An encoder rides on the tail of a motor shaft; this part stops its body from turning with the shaft.
- Datum: the motor's rear face, with M3 threads at (±39, 0) from the shaft axis.
- Encoder body: its face lies 6 mm behind the datum, with M3 threads at (0, ±17).
- A collar 18 mm across turns in the middle, up to 4 mm behind the datum; the encoder's turning hub is 15 mm across.
- A fixed ring with a 90 mm bore surrounds everything.
- As the motor warms, the encoder moves about 0.25 mm along the axis against the rear face. It also follows any wobble of the shaft. Neither may load its bearings much.
- Turning load: encoder drag only. Any angular give is a position error.
- About 105 °C; 3,000 a year.

The part has to be stiff round the axis and soft along it, which is what a thin flat spring does. It is cut by laser from 0.3 mm stainless 301 strip and bent.

A ring, 44 mm outside and 22 mm inside, lies flat on the encoder's face and clears the turning hub by 3.5 mm. Two wings, 12 mm wide, run out sideways. At 33 mm from the axis each drops 6 mm to the motor's face and turns outward again as a foot. In their own plane the wings resist turning; across it the thin strip gives way to the 0.25 mm of movement.

The encoder's screws sit at right angles to the wings, so strip is free to flex between the two pairs of fixings. The feet end 43.5 mm out, inside the 45 mm radius of the surrounding ring. Bends have a 1.2 mm inner radius, four times the thickness. The 3.4 mm holes let the M3 screws settle without strain.

CAD program (FreeCAD, mm):

```python
"""Tether."""

import FreeCAD as App
import Part
from FreeCAD import Vector
from math import sqrt

ENCODER_SCREWS = 34
TETHER_T, TETHER_STEP, TETHER_D, TETHER_BORE, TETHER_WING, TETHER_R = 0.3, 6, 44, 22, 12, 1.2
TETHER_KNEE = 33
TETHER_SCREWS = 78
TETHER_TIP = 43.5
TETHER_HOLE = 3.4


def section(*corners):
    """A closed outline through (x, y) or (x, y, radius); on the XZ plane x runs sideways from the shaft's axis and y rearward from the motor's face."""
    points = [Vector(corner[0], 0, corner[1]) for corner in corners]
    radii = [corner[2] if len(corner) == 3 else 0 for corner in corners]
    edges = []
    for i, point in enumerate(points):
        following = (i + 1) % len(points)
        back = (points[i - 1] - point).normalize()
        ahead = (points[following] - point).normalize()
        radius = radii[i]
        end = point + ahead * radius
        if radius:
            # the corners are all square
            middle = point + (back + ahead) * (radius * (1 - sqrt(0.5)))
            edges.append(Part.Arc(point + back * radius, middle, end).toShape())
        edges.append(Part.LineSegment(end, points[following] - ahead * radii[following]).toShape())
    return Part.Face(Part.Wire(edges))


ENCODER_POINTS = [(0, -ENCODER_SCREWS / 2), (0, ENCODER_SCREWS / 2)]


def tether_outline(tip, screws):
    """A ring with two wings, drawn with the wings' ends and their screw holes at the given reach."""
    # a block that stands 1 mm past the tether below and above
    bottom, height = -1, TETHER_STEP + 2
    wings = Part.makeBox(2 * tip, TETHER_WING, height, Vector(-tip, -TETHER_WING / 2, bottom))
    wings = wings.makeFillet(2, [e for e in wings.Edges if e.BoundBox.ZLength > height / 2])
    outline = Part.makeCylinder(TETHER_D / 2, height, Vector(0, 0, bottom)).fuse(wings).removeSplitter()
    holes = [Part.makeCylinder(TETHER_BORE / 2, height, Vector(0, 0, bottom))]
    for x, y in [*ENCODER_POINTS, (-screws, 0), (screws, 0)]:
        holes.append(Part.makeCylinder(TETHER_HOLE / 2, height, Vector(x, y, bottom)))
    return outline.cut(holes)


t, r, knee, high = TETHER_T, TETHER_R, TETHER_KNEE, TETHER_STEP
half = [(knee - t, high - t, r), (knee - t, 0, r + t), (TETHER_TIP, 0), (TETHER_TIP, t), (knee, t, r), (knee, high, r + t)]
profile = section(*half, *[(-x, *rest) for x, *rest in half[::-1]])
profile.translate(Vector(0, -TETHER_D, 0))
tether = profile.extrude(Vector(0, 2 * TETHER_D, 0))
tether = tether.common(tether_outline(TETHER_TIP, TETHER_SCREWS / 2)).removeSplitter()

result = tether
Part.show(result)
```
